- Carries the two rear swivel castors of an indoor delivery robot, and its servo driver. It also props the rear of the deck above.
- Datum: midway between the castor stems, level with the castors' mounting faces; x runs fore and aft.
- Castors: M12 x 25 stems at y = ±120, heads 44 mm across. Each sweeps a radius of 63 mm as it swivels, and its wheel touches the floor 24 mm off the stem's axis.
- Below: a 4 mm base plate, its top 65 mm under the datum, with M4 threads at x = ±57.5, y = ±18. It is cut away within 73 mm of each stem.
- Above: two 16 mm posts with M6 threads stand on the part at y = ±155.
- Driver: on top, centred, base 84 x 136 mm, M4 holes at 40 x 122 mm.
- Load: up to 260 N upward at each castor.
- Dry, indoors; 2,400 a year.

The castors need a stiff beam at their own height, but the base plate is only there between their sweeps. One 4 mm S235 blank does both jobs: an 88 x 334 mm top, and two 64 mm wide legs bent down from its middle and out into 19 mm feet.

The legs end at y = ±32 and the castors sweep in to y = ±57, which leaves 25 mm.

The weakest section is beside the bends, where 4 mm reliefs narrow the top to 64 mm. The lever is longest when a wheel trails outward: 120 + 24 - 32 = 112 mm to the legs' edge. If the feet take everything, 260 N × 112 mm = 29.1 N m acts on 171 mm³, or 171 MPa against a yield of 235. The posts stand only 35 mm outside the stems, so they relieve it.

The driver's four M4 holes are tapped straight into the plate. The stems pass through 13.5 mm holes and the post screws through 6.6 mm ones. Laser and brake suit a part with only four bends.

The model, in build123d:

```python
"""Castor bridge."""

import math
from dataclasses import dataclass
from build123d import *

WALL = 3
SKIRT_Z = 28
PLATE_Z = SKIRT_Z + WALL
HEAVY_PLATE = 4
PLATE_TOP = PLATE_Z + HEAVY_PLATE
CLEAR = {3: 3.4, 4: 4.5, 5: 5.5, 6: 6.6, 12: 13.5}  # ISO 273, medium
CLINCH = {3: (6.3, 1.5, 4.2), 4: (7.9, 2, 5.4)}
CORNER = 4
RELIEF = 4
DECK_POST_Y = 155
CASTOR_Y = 120
CASTOR_HEIGHT = 100
BRIDGE_SIZE, BRIDGE_LEG, BRIDGE_FOOT, BRIDGE_SCREW_PITCH = (88, 334), 64, 19, 36
UNIT_SCREWS = (40, 122)


def tan(degrees):
    return math.tan(math.radians(degrees))


def both_sides(points):
    """Each point and its mirror image across the middle plane y = 0."""
    return [(p[0], side * p[1], *p[2:]) for p in points for side in (-1, 1)]


def peg(start, way, diameter, length, draft=0.0):
    """A round solid that cuts a hole; it widens from start by draft."""
    plane = Plane(start, z_dir=way)
    if not draft:
        return Solid.make_cylinder(diameter / 2, length, plane)
    return Solid.make_cone(diameter / 2, diameter / 2 + length * tan(draft), length, plane)


@dataclass
class Panel:
    """A flat part of a sheet-metal piece: its sketch, its tapped holes by thread, the folds that leave it,
    its clinch nuts as (thread, 1 on top or -1 underneath, places), and its drilled and its reamed holes by diameter."""
    face: Sketch
    taps: dict = None
    folds: tuple = ()
    nuts: tuple = ()
    drilled: dict = None
    reamed: dict = None


@dataclass
class Fold:
    """A bend with an inside radius of one thickness. It starts at a place on its panel; a positive angle folds up."""
    at: tuple
    heading: float
    width: float
    angle: float
    panel: Panel

    def start(self):
        return Location(self.at, self.heading)

    def centre(self, thickness):
        return 2 * thickness if self.angle > 0 else -thickness


def folded(panel, thickness, place=Location()):
    """Each panel of a piece, and where it lies once folded."""
    yield panel, place
    for fold in panel.folds:
        turn = Pos(0, 0, fold.centre(thickness)) * Rot(0, -fold.angle, 0) * Pos(0, 0, -fold.centre(thickness))
        yield from folded(fold.panel, thickness, place * fold.start() * turn)


def jig_holes(blank, thickness):
    """(kind, diameter, place on the upper face) of each hole that is made after bending."""
    holes = []
    for panel, place in folded(blank, thickness):
        sets = [*(("tap", *taps) for taps in (panel.taps or {}).items()), *(("ream", *bores) for bores in (panel.reamed or {}).items()),
                *(("drill", *bores) for bores in (panel.drilled or {}).items()), *(("drill", CLINCH[thread][2], spots) for thread, _, spots in panel.nuts)]
        holes += [(kind, d, Plane(place * Pos(*spot, thickness))) for kind, d, spots in sets for spot in spots]
    return holes


def flange(length, width, holes=(), hole_d=0, corner=CORNER):
    """A flange's sketch, from the end of its bend along x."""
    with BuildSketch() as face:
        Rectangle(length, width, align=(Align.MIN, Align.CENTER))
        if corner:
            fillet(face.vertices().group_by(Axis.X)[-1], corner)
        if holes:
            with Locations(*holes):
                Circle(hole_d / 2, mode=Mode.SUBTRACT)
    return face.sketch


def pierced(face, *holes):
    """A sketch with round holes, each set given as (diameter, places)."""
    with BuildSketch() as sketch:
        add(face)
        for diameter, spots in holes:
            with Locations(*spots):
                Circle(diameter / 2, mode=Mode.SUBTRACT)
    return sketch.sketch


def grid(pitch, centre=(0, 0)):
    """The four corners of a hole pattern."""
    return [(centre[0] + u * pitch[0] / 2, centre[1] + v * pitch[1] / 2) for u in (-1, 1) for v in (-1, 1)]


def castor_bridge_blank():
    start = BRIDGE_SIZE[0] / 2 - 2 * HEAVY_PLATE
    with BuildSketch() as top:
        RectangleRounded(*BRIDGE_SIZE, 2 * CORNER)
        Rectangle(BRIDGE_SIZE[0], BRIDGE_LEG + 2 * RELIEF, mode=Mode.SUBTRACT)
        Rectangle(2 * (start - HEAVY_PLATE), BRIDGE_LEG + 2 * RELIEF)
        Rectangle(2 * start, BRIDGE_LEG)
    foot = Panel(flange(BRIDGE_FOOT, BRIDGE_LEG, both_sides([(BRIDGE_FOOT / 2, BRIDGE_SCREW_PITCH / 2)]), CLEAR[4]))
    drop = CASTOR_HEIGHT - PLATE_TOP - 3 * HEAVY_PLATE
    leg = Panel(flange(drop, BRIDGE_LEG, corner=0), folds=[Fold((drop, 0), 0, BRIDGE_LEG, 90, foot)])
    face = pierced(top.sketch, (CLEAR[12], both_sides([(0, CASTOR_Y)])), (CLEAR[6], both_sides([(0, DECK_POST_Y)])))
    return Panel(face, {4: grid(UNIT_SCREWS)}, [Fold((way * start, 0), 90 - 90 * way, BRIDGE_LEG, -90, leg) for way in (1, -1)])


blank = castor_bridge_blank()
thickness = HEAVY_PLATE

with BuildPart() as piece:
    for panel, place in folded(blank, thickness):
        extrude(place * panel.face, amount=thickness, dir=Plane(place).z_dir)
        for fold in panel.folds:
            start = Plane(place * fold.start())
            with BuildSketch(Plane(start.origin, start.y_dir, start.x_dir)):
                Rectangle(fold.width, thickness, align=(Align.CENTER, Align.MIN))
            revolve(axis=Axis(start.origin + start.z_dir * fold.centre(thickness), start.y_dir * (-1 if fold.angle > 0 else 1)), revolution_arc=abs(fold.angle))
    for _, diameter, hole in jig_holes(blank, thickness):
        add(peg(hole.origin, -hole.z_dir, diameter, thickness), mode=Mode.SUBTRACT)

result = piece.part
```
